We have a head that slides on two upright 25 mm rods behind a bath frame. Design the piece that holds the rods' feet.

Datum: the column's axis at bench level, x forward, z up. The rods stand at y = ±42 and must be removable. The frame's rear face is at x = 8.5, up to z = 242. Four bushes stand out from it to x = 2.5, at y = ±45 and z = 24.5 and 229.5, each with an M8 thread and an 11.9 mm pilot 4 mm long. Above the frame you may come forward to x = 21, within y = ±62, in an opening whose corners have a 10 mm radius.

Between the rods, a lead screw's foot bearing, 26 × 8 mm, needs 1.5 mm of float each way. A bellows plate sits on top with two M4 screws at x = −14, y = ±17. A gas spring's M8 stud enters from behind at z = 45.

The head's overhang gives 33 N m, with 290 N downwards. Splashes reach it. 80 a year.

The rods reach forward to x = 12.5 and the frame starts at 8.5, so they can't run down behind it. I clamp them above the frame, in a block 45 × 120 × 77 mm, and carry that on a flat stem 20 mm thick that bolts to the bushes.

At the upper bolts, 92 mm of width remains beside the counterbores: 33,000 / (92 × 20² / 6) = 5.4 MPa. Stiffness matters more than strength, so one piece of 6061-T6, milled from a block, beats a bolted pair. Paint protects it, with the seats masked.

Each rod sits 70 mm deep on a flat floor. A 3 mm slit from the rear opens the bore, and two M6 screws from the side close it, so a rod comes out when they are slack. The front corners have a 10 mm radius.

Seats of 12 mm, 4.5 mm deep, find the pilots. The bearing's seat is 11 mm deep: 8 for the bearing and 3 for its float.

The part in build123d (millimetres):

```python
"""Column bracket. A clamp block for the rods, on a stem that is bolted to both rear rails."""

from typing import NamedTuple
from build123d import *

DOWN = (0, 0, -1)
FORE = (1, 0, 0)
AFT = (-1, 0, 0)
SIDES = (-1, 1)
PITCH = {3: 0.5, 4: 0.7, 5: 0.8, 6: 1, 8: 1.25}  # ISO 261 coarse threads
CLEAR = {3: 3.4, 4: 4.5, 5: 5.5, 6: 6.6, 8: 9}  # ISO 273 clearance holes
CORE = {3: 2.5, 4: 3.3, 5: 4.2, 6: 5, 8: 6.8}  # tap drills
TUBE = 25
FRAME_W = 355
FRAME_H = 242
LOW_RAIL_Z = 24.5
TOP_RAIL_Z = FRAME_H - TUBE / 2
MOUNT_Y = 45
MOUNT_RIM_T = 6
MOUNT_PILOT_D = 12
MOUNT_PILOT_L = 4
FLOOR_Z = LOW_RAIL_Z - TUBE / 2
COLUMN_X = -186
ROD_D, ROD_Y, ROD_FOOT_Z = 25, 42, 250  # shafting 25 h6, hardened and ground as sold
BRACKET_REAR, BRACKET_FRONT, BRACKET_W, BRACKET_TOP, BRACKET_R = -26, 19, 120, 320, 10
BLOCK_Z, STEM_T = FRAME_H + 1, 20
STEM_FRONT = -FRAME_W / 2 - MOUNT_RIM_T - COLUMN_X
STEM_REAR = STEM_FRONT - STEM_T
PINCH_X, PINCH_Z, SLIT_W, SLIT_Z = -17.5, (287, 308), 3, 270
FOOT_SEAT_D, FOOT_BEARING_W, FOOT_FLOAT = 26, 8, 1.5  # a 6000 bearing that floats each way: the screw is held endwise at its top
FOOT_SEAT_H = FOOT_BEARING_W + 2 * FOOT_FLOAT
BELLOWS_SCREWS = [(-14, side * 17) for side in SIDES]
GAS_Z = (45, 486)


class Bore(NamedTuple):
    """A drilled hole: its mouth, its direction, the drill and the depth at full diameter, and what follows the drill."""
    at: tuple
    along: tuple
    d: float
    depth: float
    through: bool = True
    tap: float = 0
    tap_depth: float = 0
    pitch: float = 0
    sink: float = 0
    ream: float = 0
    flat: bool = False


def clearance(at, along, size, depth, sunk=False):
    return Bore(at, along, CLEAR[size], depth, sink=2.24 * size * sunk)  # countersunk to ISO 10642


def tapped_through(at, along, size, depth):
    return Bore(at, along, CORE[size], depth, tap=size, tap_depth=depth)


def tapped(at, along, size, depth):
    return Bore(at, along, CORE[size], depth + 3 * PITCH[size], False, size, depth)


def holes(bores):
    """The room that drills, taps, reamers and countersinks leave."""
    rooms = []
    for b in bores:
        wide, end = b.tap or b.ream or b.d, b.depth + 0.5 * b.through
        step = end if b.through else b.tap_depth or (end - 1 if b.ream else end)
        wall = [(b.sink, -0.5), (b.sink, 0), (wide, (b.sink - wide) / 2)] if b.sink else [(wide, -0.5)]
        wall += [(wide, step)] + ([(b.d, step), (b.d, end)] if step < end else [])
        tip = end if b.through or b.flat else end + 0.3 * b.d
        outline = Wire.make_polygon([(0, 0, -0.5), *((d / 2, 0, z) for d, z in wall), (0, 0, tip)])
        rooms.append(facing(b.at, b.along) * Solid.revolve(Face(outline), 360, Axis.Z))
    return rooms


def facing(at, way):
    return Plane(tuple(at), z_dir=tuple(way)).location


MOUNTS = [(side * MOUNT_Y, z) for z in (LOW_RAIL_Z, TOP_RAIL_Z) for side in SIDES]
MOUNT_SINK, PINCH_SINK = 9, 6
ROD_SEATS = [Bore((0, side * ROD_Y, BRACKET_TOP), DOWN, ROD_D, BRACKET_TOP - ROD_FOOT_Z, False, sink=ROD_D + 1, flat=True) for side in SIDES]
FOOT_SEAT = Bore((0, 0, BRACKET_TOP), DOWN, FOOT_SEAT_D, FOOT_SEAT_H, False, sink=FOOT_SEAT_D + 1, flat=True)
BRACKET_BORES = [
    *ROD_SEATS, FOOT_SEAT,
    *(tapped((*at, BRACKET_TOP), DOWN, 4, 8) for at in BELLOWS_SCREWS),
    *(clearance((STEM_REAR, y, z), FORE, 8, STEM_T) for y, z in MOUNTS),
    *(Bore((STEM_REAR, y, z), FORE, 14, MOUNT_SINK, False, flat=True) for y, z in MOUNTS),
    *(Bore((STEM_FRONT, y, z), AFT, MOUNT_PILOT_D, MOUNT_PILOT_L + 0.5, False, flat=True) for y, z in MOUNTS),
    tapped_through((STEM_REAR, 0, GAS_Z[0]), FORE, 8, STEM_T),
    *(bore for side in SIDES for z in PINCH_Z for at, way in [((PINCH_X, side * BRACKET_W / 2, z), (0, -side, 0))] for bore in (
        Bore(at, way, 10.5, PINCH_SINK, False, flat=True), Bore(at, way, CLEAR[6], BRACKET_W / 2 - ROD_Y, False, flat=True), tapped(at, way, 6, 33)))]

with BuildPart() as part:
    with BuildSketch(Plane.XZ):
        Polygon((STEM_REAR, FLOOR_Z), (STEM_FRONT, FLOOR_Z), (STEM_FRONT, BLOCK_Z), (BRACKET_FRONT, BLOCK_Z), (BRACKET_FRONT, BRACKET_TOP), (BRACKET_REAR, BRACKET_TOP),
                (BRACKET_REAR, BLOCK_Z + STEM_REAR - BRACKET_REAR), (STEM_REAR, BLOCK_Z), align=None)
    extrude(amount=BRACKET_W / 2, both=True)
    for side in SIDES:
        with BuildSketch(Plane.XY.offset(BLOCK_Z)):
            with Locations((BRACKET_FRONT, side * BRACKET_W / 2)):
                Rectangle(2 * BRACKET_R, 2 * BRACKET_R)
            with Locations((BRACKET_FRONT - BRACKET_R, side * (BRACKET_W / 2 - BRACKET_R))):
                Circle(BRACKET_R, mode=Mode.SUBTRACT)
        extrude(amount=BRACKET_TOP - BLOCK_Z, mode=Mode.SUBTRACT)
    with BuildSketch(Plane.YZ.offset(BRACKET_REAR)):
        with Locations(*[(side * ROD_Y, BRACKET_TOP) for side in SIDES]):
            SlotCenterToCenter(2 * (BRACKET_TOP - SLIT_Z), SLIT_W, 90)
    extrude(amount=-BRACKET_REAR - ROD_D / 2 + 1, mode=Mode.SUBTRACT)
    for room in holes(BRACKET_BORES):
        add(room, mode=Mode.SUBTRACT)

result = part.part
```
